A robot's cast foot, 244 mm square, stands on four corner pads. Between the pads run two crossing channels, each 126 mm wide and 4 mm deep, centred on the foot. A Ø150 opening in the foot leads up to a motor, with its centre 11 mm from the foot's centre along one channel. We need a closure for that opening that keeps dirt and fingers out and comes off when the motor is serviced from below. The channel floors have four M4 threads, 8 mm deep, one in each arm of the cross, 104 mm from the foot's centre. Nothing, fasteners included, may touch the ground under the pads. It carries no load. 300 a year, for dry indoor use.

The 4 mm channel decides the thickness. An M4 button head is 2.2 mm high, so with 1.5 mm sheet the stack is 3.7 mm and 0.3 mm stays free above the ground before coating. With 2 mm sheet the heads would touch.

The plate is a cross, 242 mm long each way with arms 124 mm wide, so it lies in both channels with 1 mm of play all round. The channel walls then bring it within 1 mm of its place, the screws in their 4.5 mm holes settle the rest, and the arms reach the four threads. Its inner corners still pass the edge of the off-centre opening by about 5 mm. A flat outline with four 4.5 mm holes is one laser cut in DC01, with no tool to pay for. Mild steel rusts on a damp floor, so it is powder coated. M4 × 8 screws leave 6.5 mm in the thread.

The model, in build123d:

```python
"""Floor plate. Lies in the reliefs between the pads, and closes the foot's opening.
The origin is the opening's centre, on the face that lies against the channel floors; z points down to the ground, and the foot's centre is at y = -11."""

import math
from collections import namedtuple
from build123d import *

PITCH = {3: 0.5, 4: 0.7, 5: 0.8, 6: 1.0, 8: 1.25, 10: 1.5, 32: 1.5}
CLEAR = {3: 3.4, 4: 4.5, 5: 5.5, 6: 6.6, 8: 9, 10: 11, 16: 18}
SINK = {4: 7.5, 6: 11, 8: 14, 10: 18}  # counterbores
UP, DOWN = (Align.CENTER, Align.CENTER, Align.MIN), (Align.CENTER, Align.CENTER, Align.MAX)
Holes = namedtuple("Holes", "face points kind size d depth through sink")
Recess = namedtuple("Recess", "face d depth lead", defaults=(0,))


def behind(face, depth=0):
    """The face that looks the other way, so much further in."""
    return Plane(face.origin - face.z_dir * depth, x_dir=face.x_dir, z_dir=-face.z_dir)


def polar(radius, angle):
    return radius * math.cos(math.radians(angle)), radius * math.sin(math.radians(angle))


def circle(d, count, start=0):
    return [polar(d / 2, start + 360 * k / count) for k in range(count)]


def clearance(face, points, size, depth, sink=0):
    return Holes(face, points, "clear", size, CLEAR[size], depth, True, sink)


def tapped(face, points, size, depth, through=False):
    return Holes(face, points, "tap", size, size, depth, through, 0)


def drill_depth(holes):
    """How deep the drill's full diameter goes."""
    if holes.through:
        return holes.depth + 0.5
    return holes.depth + {"tap": 2 * PITCH.get(holes.size, 0), "ream": 1}.get(holes.kind, 0)


def drill_size(holes):
    return round({"tap": holes.size - PITCH.get(holes.size, 0), "ream": holes.d - (0.2 if holes.d < 13 else 0.5)}.get(holes.kind, holes.d), 1)


def cut(*features):
    """Holes and recesses, taken from the part that is being built."""
    for f in features:
        if isinstance(f, Recess):
            with Locations(f.face.offset(-f.depth)):
                Cylinder(f.d / 2, f.depth + 0.01, align=UP, mode=Mode.SUBTRACT)
            if f.lead:
                with Locations(f.face.offset(0.01)):
                    Cone(f.d / 2 - 0.1, f.d / 2 + f.lead + 0.01, f.lead + 0.11, align=DOWN, mode=Mode.SUBTRACT)
            continue
        with Locations(f.face.offset(0.5)), Locations(*f.points):
            Cylinder(f.d / 2, f.depth + 0.5 + 0.5 * f.through, align=DOWN, mode=Mode.SUBTRACT)
            if f.kind in ("tap", "ream") and not f.through:
                Cylinder(drill_size(f) / 2, drill_depth(f) + 0.5, align=DOWN, mode=Mode.SUBTRACT)
            if f.sink:
                Cylinder(SINK[f.size] / 2, f.sink + 0.5, align=DOWN, mode=Mode.SUBTRACT)


FOOT = 244
FOOT_Y = 11
FOOT_T = 18
FOOT_BOLTS = 208
FOOT_RELIEF = 126
FOOT_RELIEF_DEPTH = 4
BOX_BOLTS = [(58, 62), (58, 120), (-4, 120), (-4, 90)]
BOND_AT = (54, 91)  # an earth screw in the foot; like BOX_BOLTS, it makes no hole in this plate
PEDESTAL_UNDER = behind(Plane.XY)
BOX_THREADS = tapped(PEDESTAL_UNDER.offset(-FOOT_RELIEF_DEPTH), [(x, -y) for x, y in (*BOX_BOLTS, BOND_AT)], 4, FOOT_T - FOOT_RELIEF_DEPTH, through=True)
FLOOR_PLATE_THREADS = tapped(BOX_THREADS.face, [(x, y - FOOT_Y) for x, y in circle(FOOT_BOLTS, 4)], 4, 8)
FLOOR_PLATE_T, FLOOR_PLATE_GAP = 1.5, 1
FLOOR_PLATE_HOLES = clearance(Plane.XY.offset(FLOOR_PLATE_T), FLOOR_PLATE_THREADS.points, 4, FLOOR_PLATE_T)

long, wide = FOOT - 2 * FLOOR_PLATE_GAP, FOOT_RELIEF - 2 * FLOOR_PLATE_GAP
with BuildPart() as plate:
    with BuildSketch():
        with Locations((0, -FOOT_Y)):
            Rectangle(long, wide)
            Rectangle(wide, long)
        fillet(vertices(), FLOOR_PLATE_GAP)
    extrude(amount=FLOOR_PLATE_T)
    cut(FLOOR_PLATE_HOLES)

result = plate.part
```
